Rain must not pass between a delivery robot's flat front wall and the 3 mm thick rim of the plastic cover that closes on it, at −10 to 40 °C and through repeated removal for service. The rim is 700 mm wide and runs from 477 to 1,402 mm above the floor, with lower corners rounded to 18 mm and upper corners cut at 31 degrees from upright above 1,340 mm, each cut rounded to 16 mm at its lower end and 7 mm at its upper; it stops 2 mm from the wall, give or take the scatter of a formed plastic edge, and an opening in the wall starts at 492 mm. The yearly need is 150.

A formed rim is never quite flat, so the seal must be thicker than the gap and soft. I take closed-cell foam 3 mm thick: the 2 mm gap squeezes it by a third, and where the rim stands a few tenths off it still touches. Closed cells matter because the outer edge stays wet.

The strip is 9 mm wide, three times the rim's thickness. It starts 1 mm outside the rim and reaches 8 mm inside, so a rim formed up to 5 mm too far in still has its whole thickness on the foam. A cover that sits off to one side has less room: its opposite rim moves outward, overhangs the foam after 1 mm and leaves it at 4 mm. At the foot its inner edge ends about 7 mm below the wall's opening, which leaves metal behind all of it.

I cut it as one closed ring, about 702 × 928 mm, because joints at the corners would be the first places to leak. With only 150 a year, a laser follows this outline straight from the drawing and no die is needed.

The part in FreeCAD (millimetres):

```python
"""Fascia gasket."""

import math
import FreeCAD as App
import Part
from FreeCAD import Vector

DRAFT = 3
OVERRUN = 12
BODY_X, BODY_TOP, BEVEL_Z, BEVEL_ANGLE = 350, 1400, 1340, 31
FASCIA_Z = 479
SKIN = 1.52
GASKET = 3
GASKET_W = 9
TAN_DRAFT = math.tan(math.radians(DRAFT))


def outline(corners, inset=0.0):
    """A face through the convex, counter-clockwise corners (u, v, radius), drawn `inset` inside them."""
    points, n = [Vector(u, v, 0) for u, v, _ in corners], len(corners)
    runs = []
    for i, corner in enumerate(corners):
        before = (points[i] - points[i - 1]).normalize()
        after = (points[(i + 1) % n] - points[i]).normalize()
        turn = before.getAngle(after)
        left = Vector(-before.y - after.y, before.x + after.x, 0).normalize()
        tip = points[i] + left * (inset / math.cos(turn / 2))
        radius = corner[2] - inset
        reach, sag = radius * math.tan(turn / 2), radius * (1 / math.cos(turn / 2) - 1)
        runs.append([tip - before * reach, tip + left * sag, tip + after * reach] if radius > 0 else [tip])
    edges = []
    for run, following in zip(runs, runs[1:] + runs[:1]):
        if len(run) == 3:
            edges.append(Part.Arc(*run).toShape())
        edges.append(Part.LineSegment(run[-1], following[0]).toShape())
    return Part.Face(Part.Wire(edges))


def both_sides(half):
    """The corners of an outline that is symmetric about u = 0, from those of one half."""
    return [*half, *[(-c[0], *c[1:]) for c in reversed(half)]]


FASCIA_FOOT = (FASCIA_Z - 3, 18)


def cap_rim(foot, inset):
    """The outline of an end cap at its rim, drawn `inset` inside it."""
    (bottom, radius), fall = foot, (OVERRUN + SKIN) * TAN_DRAFT
    top = BODY_TOP + 3 - fall
    return outline(both_sides([
        (BODY_X, bottom + fall, radius),
        (BODY_X, BEVEL_Z, 16),
        (BODY_X - (top - BEVEL_Z) * math.tan(math.radians(BEVEL_ANGLE)), top, 7),
    ]), inset)


def rim_gasket(foot):
    """Closed-cell foam, bonded to an end wall; the shell's rim squeezes it by a third."""
    outer = cap_rim(foot, -1).extrude(Vector(0, 0, GASKET))
    inner = cap_rim(foot, GASKET_W - 1).extrude(Vector(0, 0, GASKET))
    return outer.cut(inner)


result = rim_gasket(FASCIA_FOOT)
Part.show(result)
```
